This upright joins the lower and upper levels of a small vehicle's welded frame. With z measured from the road, it stands on a rail 38.1 mm wide whose top is at z = 203.5. It carries a cross member 63.5 mm wide, measured along the vehicle, whose underside is at z = 583.

In the front positions a suspension bracket, 61 mm long and 40 mm tall, sits on its outer side at z = 366 and pushes sideways with up to 2.5 kN. In the rear positions a bumper support meets its rear face at z = 350 and pushes along the vehicle with 5.5 kN. A further cross member meets its inner side, at z = 294 in front and z = 433 at the rear. Spray reaches it. Each vehicle has four, so 4,000 are made a year.

Its neighbours suggest the section: 63.5 mm along the vehicle, like the cross member above, and 38.1 mm across, like the rail below. Each end then has welds along matching edges, and the suspension bracket finds a face wide enough for its 61 mm.

The post is S235 box tube with a 2.5 mm wall, sawn square to 379.5 mm. The bumper's 5.5 kN bends it by 495 N m, taken as a beam hinged at both ends, which is 60 MPa. The suspension's 2.5 kN across the thinner way gives 38 MPa. Both are far below the yield of 235 MPa, so the post needs no gussets. It has no holes either, and a saw cut at each end finishes it.

CAD program (CadQuery, mm):

```python
"""Tower post."""

import cadquery as cq

TUBE_A, TUBE_B, WALL, TUBE_CORNER = 63.5, 38.1, 2.5, 1.5
LOW_Z = 140
DECK_Z = 583
LOW_TOP = LOW_Z + TUBE_A
LENGTH = DECK_Z - LOW_TOP


def rounded_bar(w, h, r):
    return (
        cq.Workplane("XY", origin=(0, 0, LOW_TOP))
        .rect(w, h)
        .extrude(LENGTH)
        .edges("|Z")
        .fillet(r)
    )


outer = rounded_bar(TUBE_A, TUBE_B, TUBE_CORNER * WALL)
inner = rounded_bar(TUBE_A - 2 * WALL, TUBE_B - 2 * WALL, (TUBE_CORNER - 1) * WALL)

result = outer.cut(inner)
```
